Each rotor of a small quadcopter is driven through this gear at one sixth of its motor's speed, up to 6,300 rpm and 7.5 mN m; 400,000 a year. Heights are from the upper bearing's top face. The rotor shaft is 2.99 mm, knurled where the gear sits. The nylon pinion has 10 teeth of module 0.4, 20°, shifted by +0.4, 4.96 mm across its tips; its axis is 14 mm away and it spans heights 0.2 to 3.6. The gear must touch only the bearing's inner ring, 4.3 mm across outside; the shield round it is sunk. The propeller's stem, 7.2 mm across, stands on the gear at 3.4. The gear runs in a round well of 26.2 mm and must let air through to cool the motor. It runs dry and unsealed.

Six to one on a 10-tooth pinion means 60 teeth. The pinion's shift is taken back here with -0.4, so that the centres stay at 0.4 x 70 / 2 = 14 mm, and the gear measures 24.5 mm over its tips. Backlash is 0.12 mm. The tooth force is small, 7.5 / 12 = 0.6 N, so a plastic gear will do. Acetal runs dry against nylon.

The teeth are 2.5 mm wide, on a web only 1 mm thick with a hollow below it, which saves mass. Six 3.2 mm holes in the web pass the cooling air. They lie outside the propeller's stem.

The hub ends in a foot 4.7 mm across that stands on the bearing's inner ring and overhangs only the sunk shield. Its bore is 2.97 mm and is pressed over the shaft's knurl. Teeth and hollow draw the same way, so no parting line crosses a flank.

The part in CadQuery (millimetres):

```python
"""Main gear. The upper bearing's top face lies at z = POD_DECK_TOP_Z, not at 0."""

import math
import cadquery as cq

DRAFT = 1
RIB_DRAFT = 0.7
KNURL_PRESS = 0.02
POD_DECK_TOP_Z = 30.3
MODULE = 0.4
GEAR_TEETH = 60
SHIFT = 0.4
BACKLASH = 0.12
GEAR_Z = 31.2
GEAR_TOP_Z = 33.7
GEAR_WEB = 1
GEAR_HOLES = 6
GEAR_HOLE_D = 3.2
GEAR_HOLE_R = 6.6
BEARING_BORE = 3
SHAFT_D = BEARING_BORE - 0.01  # as plated: it slides into its bearings


def lean(height, draft=DRAFT):
    return height * math.tan(math.radians(draft))


def turned(points):
    """A solid of revolution about z from (r, z) points."""
    return cq.Workplane("XZ").polyline(points).close().revolve(360, (0, 0, 0), (0, 1, 0))


def gear_outline(teeth, shift, tip_d, backlash, z):
    """Involute teeth of 20 degrees, one of them on +x."""
    involute = lambda a: math.tan(a) - a
    pressure, pitch_r = math.radians(20), MODULE * teeth / 2
    base_r, root_r, tip_r = pitch_r * math.cos(pressure), pitch_r - MODULE * (1.25 - shift), tip_d / 2
    half = (MODULE * (math.pi / 2 + 2 * shift * math.tan(pressure)) - backlash) / (2 * pitch_r) + involute(pressure)
    spread = lambda r: half - involute(math.acos(min(base_r / r, 1)))
    at = lambda r, a: (r * math.cos(a), r * math.sin(a))
    radii = [root_r + (tip_r - root_r) * k / 5 for k in range(6)]
    step = 2 * math.pi / teeth
    outline = cq.Workplane("XY", origin=(0, 0, z)).moveTo(*at(root_r, -spread(root_r)))
    for a in (step * k for k in range(teeth)):
        rising, falling = ([at(r, a + way * spread(r)) for r in radii] for way in (-1, 1))
        outline = (
            outline.spline(rising[1:], includeCurrent=True)
            .threePointArc(at(tip_r, a), falling[-1])
            .spline(falling[-2::-1], includeCurrent=True)
            .threePointArc(at(root_r, a + step / 2), at(root_r, a + step - spread(root_r)))
        )
    return outline.close()


web_z = GEAR_TOP_Z - GEAR_WEB
recess_r = (MODULE * GEAR_TEETH - 3.6) / 2
recess = turned([
    (3, web_z),
    (3 - lean(web_z - GEAR_Z, RIB_DRAFT), GEAR_Z),
    (recess_r, GEAR_Z),
    (recess_r - lean(web_z - GEAR_Z), web_z),
])

# bears on the inner ring, and clears the sunk shield
seat = turned([
    (0, GEAR_Z),
    (4.7 / 2, GEAR_Z),
    (4.7 / 2 - lean(GEAR_Z - POD_DECK_TOP_Z, RIB_DRAFT), POD_DECK_TOP_Z),
    (0, POD_DECK_TOP_Z),
])

shaft_bore = SHAFT_D - KNURL_PRESS

gear = (
    gear_outline(GEAR_TEETH, -SHIFT, MODULE * (GEAR_TEETH + 2 - 2 * SHIFT), BACKLASH, GEAR_Z)
    .extrude(GEAR_TOP_Z - GEAR_Z)
    .cut(recess)
    .union(seat)
    .faces(">Z").workplane(origin=(0, 0, 0))
    .polarArray(GEAR_HOLE_R, 0, 360, GEAR_HOLES)
    .hole(GEAR_HOLE_D)
    .faces(">Z").workplane(origin=(0, 0, 0))
    .cskHole(shaft_bore, shaft_bore + 2 * 0.2, 90)
)

result = gear
```
